- Shaft of a small coreless motor: carries the rotor, drives a pinion and turns an encoder magnet.
- Positions from the rear end:
  - encoder magnet, bore 2.05: 0 to 1.5
  - commutator, bore 2.00: 8.2 to 11.3
  - plastic rotor hub, moulded round the shaft: 11.3 to 12.9
  - sintered bronze bushes, bore 2.03: 13.2 to 16.2 and 23.3 to 26.3
  - end-play collar, bore 2.00: 26.65 to 28.15
  - pinion, bore 2.00: 28.4 to 30.8
- Collar and pinion go on from the front, the commutator from the rear.
- Stall torque 5.8 mN m; up to 10,000 rpm, about an hour a day, near 90 °C.
- Quantity: 500 a year.

Two plain bushes at 10,000 rpm want a hard, smooth journal, so the shaft is 420 stainless, turned, hardened to 52 HRC and ground.

It has one diameter, 2.01 mm, over its full 30.8 mm. That runs with 0.02 mm of play in the bushes and sits 0.01 mm tight in commutator, collar and pinion. That is near the tight end of the fit: a p6 shaft of 2.006 mm in an H7 bore of 2.010 mm is 0.004 mm loose, so collar and pinion are pressed on with retaining compound in their bores. Steps would only add grinding set-ups, since every piece can pass along the same size. Strength isn't the issue: 5.8 mN m twists it with about 4 MPa.

The plastic hub can't rely on grip alone, so a flat 1 mm long and 0.25 mm deep lies inside it, from 11.6 to 12.6 mm. The plastic fills it and is locked both in turning and endways. Both ends have 0.3 mm chamfers to start the pressed pieces.

The part in build123d (millimetres):

```python
"""Motor shaft."""

import math
from build123d import *

LEAD_IN = 0.3  # on bores, spigots and shaft ends
FINE_PRESS = 0.01  # of p6 shaft and pins in 2 H7, near the fit's tight end: a hoop stress of 690 MPa in hubs that yield at 750
B694 = (4, 11, 4)  # static rating 350 N
WEB_T = 1.7
GEARHEAD_L = 27
CARRIER_T = 2
OUTPUT_T = 2.5
OUTPUT_BOSS = (6, 2.6)
NARROW, WIDE, GEAR_GAP = 2, 3.5, 0.1  # face widths
PINION_L, PINION_BACK = 2.4, 0.2  # its end stays clear of the floating first carrier
BEARING_X = -WEB_T - B694[2]  # rear faces from here on
OUTPUT_X = BEARING_X - OUTPUT_BOSS[1] - OUTPUT_T
STAGE3_X = OUTPUT_X - GEAR_GAP - WIDE
CARRIER2_X = STAGE3_X - GEAR_GAP - CARRIER_T
STAGE2_X = CARRIER2_X - GEAR_GAP - NARROW
CARRIER1_X = STAGE2_X - GEAR_GAP - CARRIER_T
STAGE1_X = CARRIER1_X - GEAR_GAP - NARROW
MOTOR_X = -GEARHEAD_L
CAN_L = 15.5
RIM_L = 0.7
SLEEVE_FLANGE_T = 2.5
SLEEVE_STEP = (7, 0.6)
MAGNET_L = 8
SLEEVE_L = SLEEVE_FLANGE_T + SLEEVE_STEP[1] + MAGNET_L  # behind the motor's face
SHAFT_BORE = 2  # in pinion and collar; the smallest reamer
SHAFT_D = SHAFT_BORE + FINE_PRESS
FLAT_DEPTH, FLAT_L, FLAT_AT = 0.25, 1, 0.3  # on the shaft, inside the hub that is moulded round it
BUSH_FLANGE = (5, 0.5)
THRUST_T = 0.3
HUB_T = 1.6
HUB_X = MOTOR_X - SLEEVE_L - BUSH_FLANGE[1] - THRUST_T - HUB_T
BRUSH_CAP_X = MOTOR_X - CAN_L
HOOD_X = BRUSH_CAP_X - RIM_L
BOARD_T = 0.8
BOARD_X = HOOD_X - 4.1  # its face toward the motor
CODE_MAGNET_T = 1.5
CODE_MAGNET_GAP = 2.2
SHAFT_X = BOARD_X - BOARD_T - CODE_MAGNET_GAP - CODE_MAGNET_T
PINION_X = STAGE1_X + NARROW - PINION_BACK - PINION_L
SHAFT_L = PINION_X + PINION_L - SHAFT_X


def contour(corners):
    """The (diameter, z) points of a turned outline. A third number chamfers that corner."""
    points = []
    for k, (d, z, *size) in enumerate(corners):
        if not size:
            points.append((d, z))
            continue
        for next_d, next_z, *_ in (corners[k - 1], corners[(k + 1) % len(corners)]):
            run = math.hypot((next_d - d) / 2, next_z - z)
            points.append((d + (next_d - d) * size[0] / run, z + (next_z - z) * size[0] / run))
    return points


def half_section(*corners):
    """The face that is revolved about z."""
    return Face(Wire.make_polygon([(d / 2, 0, z) for d, z in contour(corners)]))


SHAFT_SECTION = [(0, 0), (SHAFT_D, 0, LEAD_IN), (SHAFT_D, SHAFT_L, LEAD_IN), (0, SHAFT_L)]
FLAT_FACE, FLAT_Z = SHAFT_D / 2 - FLAT_DEPTH, HUB_X + FLAT_AT - SHAFT_X

with BuildPart() as shaft:
    revolve(half_section(*SHAFT_SECTION), Axis.Z)
    with Locations((FLAT_FACE, 0, FLAT_Z)):
        Box(FLAT_DEPTH, SHAFT_D, FLAT_L, align=(Align.MIN, Align.CENTER, Align.MIN), mode=Mode.SUBTRACT)

result = shaft.part
```
